Carries the encoder magnet on the rear end of a servo motor's shaft. All distances are from the shaft shoulder on which it seats.

- Shaft tail: 5.01 mm in diameter, 4 mm long, with a 0.5 mm chamfer at its end.
- Magnet: 6 mm in diameter and 2.5 mm thick, magnetised across its diameter. Its outer face must stand at 7 mm, facing a sensor board at 9 mm.
- A hub with a 10 mm bore is later slid over this part, and an 11 mm hole surrounds it in service.
- Speed 6,000 rpm, with frame temperatures up to about 115 °C.
- The magnet must run true and its field must reach the sensor undistorted.
- 20,000 a year.

The field decides the material. A steel cup would short-circuit a magnet that is magnetised across its diameter, so the holder is brass, which also turns quickly from bar.

- The 5 mm bore has 0.01 mm of grip on the tail and is also bonded with retaining compound.
- Bore and magnet pocket are cut in one chucking, so the magnet runs true to the shaft.
- The pocket is 6.05 mm, which leaves a thin glue gap, and 2.5 mm deep. With a length of 7 mm, the magnet lies flush and 2 mm from the board.
- The bore is 4.5 mm long on a 4 mm tail. The 0.5 mm left over means that the shoulder, not the magnet, stops the holder.
- At 9 mm outside, it passes the hub's bore with 0.5 mm a side and keeps nearly 1.5 mm of wall round the magnet.
- Edges are broken by 0.3 mm to lead in the tail, the magnet and the hub.

The model, in build123d:

```python
"""Magnet holder. Origin on the face that seats on the shaft's shoulder. The brake hub passes over it."""

from build123d import *

TAIL_D = 5
Z_TAIL = -119
HOLDER_D = 9
HOLDER_EDGE = 0.3
SENSE_MAGNET = (6, 2.5)
Z_HOLDER_END = -126
GLUE_GAP = 0.05


def half_section(points):
    """A closed outline of (radius, z), to be revolved about Z; a third number rounds that corner."""
    with BuildSketch(Plane.XZ) as sketch:
        with BuildLine():
            Polyline(*(point[:2] for point in points), close=True)
        make_face()
        for r, z, corner in (point for point in points if len(point) == 3):
            fillet(sketch.vertices().sort_by_distance((r, z))[0], corner)
    return sketch.sketch


HOLDER_L = Z_TAIL - Z_HOLDER_END

pocket, floor, edge = (SENSE_MAGNET[0] + GLUE_GAP) / 2, SENSE_MAGNET[1] - HOLDER_L, HOLDER_EDGE
with BuildPart() as holder:
    revolve(half_section([(TAIL_D / 2 + edge, 0), (HOLDER_D / 2 - edge, 0), (HOLDER_D / 2, -edge), (HOLDER_D / 2, edge - HOLDER_L),
                          (HOLDER_D / 2 - edge, -HOLDER_L), (pocket + edge, -HOLDER_L), (pocket, edge - HOLDER_L), (pocket, floor),
                          (TAIL_D / 2, floor), (TAIL_D / 2, -edge)]), Axis.Z)

result = holder.part
```
